A gripper's hoses pass through the hollow last axis of a robot wrist, and they need a smooth lining that turns with the tool flange. It must take two 4 mm air tubes and a 5 mm cable.

Measure from the flange's outer face, on the axis. The flange has a 14.04 mm bore from 6.5 to 11.5 mm, and the lining is carried there. From 13 to about 68 mm it runs inside a shaft and gear with a 15 mm bore, which turn at up to 5,100 rpm. From 104 to 109 mm a lip seal for a 14 mm shaft keeps grease in the wrist; the lining turns in it at up to 600°/s. Nothing may stand more than 112 mm from the face.

Dust and splashes reach the inside. Build rate is 300 wrists a year.

The seal and the flange both want 14 mm outside, and that leaves 0.5 mm all round in the fast-turning shaft. What remains to choose is the wall. At 1 mm the bore is 12 mm. Even three 5 mm lines need only 10.8 mm, so the two air tubes and the cable fit.

Drawn 304 stainless tube comes in this size with a surface that the lip can run on. It needs no plating, which could wear under the seal, and splashes inside don't rust it.

The length is 103.5 mm, from the start of the flange's bore at 6.5 mm to 110 mm, just past the seal. The 0.04 mm of play in the flange suits retaining compound, so the tube needs no thread or collar. But over the bore's 5 mm that play lets the tube lean by 0.04 / 5 = 0.008. That puts it 0.8 mm off the axis at the seal, 96 mm on, where the lip would leak, and takes 0.47 of the 0.5 mm gap at the gear's far end. So a jig must hold the tube's far end within 0.1 mm of the flange's axis until the compound has set.

It's sawn to length and tumbled. That removes burrs that would cut the seal's lip or the hoses.

The tube has to be pushed through the seal, whose lip is about 1 mm smaller than the tube until it's stretched. The edge of a square end would fold or cut the lip. So the outside of that end has a turned taper, 0.7 mm deep and 2 mm long, cut before tumbling. Its tip is 12.6 mm across, which leaves 0.2 mm all round in the 13 mm lip if it enters centrally. But the tip meets the lip about 5 mm before the flange is home, and the flange is centred on its seat only in the last 1.5 mm. Until then the 15 mm bore just before the seal lets the tip stray by 0.5 mm. So a greased plastic plug with a rounded nose, 12.6 mm across, sits in the tip to lead it through the lip, and is then taken out at that end. The tip keeps 0.3 mm of wall. The taper starts at 108 mm, and the lip runs on the full 14 mm at about 105 mm.

CAD program (build123d, mm):

```python
"""Tool tube. z = 0 is its end in the flange, 6.5 mm from the flange's outer face; Z runs into the wrist."""

from build123d import *

FLANGE_Z = 80
LEAD = 0.5  # chamfer at the mouth of a seat
TOOL_RECESS = (31.5, 6)
TOOL_TUBE, TOOL_TUBE_TOP = (14, 12), 30
TOOL_TUBE_L = FLANGE_Z + TOOL_TUBE_TOP - TOOL_RECESS[1] - LEAD
TUBE_TAPER = (0.7, 2)  # depth and length, outside the end that is pushed through the lip seal

with BuildPart() as tube:
    with BuildSketch():
        Circle(TOOL_TUBE[0] / 2)
        Circle(TOOL_TUBE[1] / 2, mode=Mode.SUBTRACT)
    extrude(amount=TOOL_TUBE_L)
    end = tube.faces().sort_by(Axis.Z)[-1]
    chamfer(end.edges().sort_by(SortBy.RADIUS)[-1], *TUBE_TAPER, reference=end)  # the depth is measured on the end face

result = tube.part
```
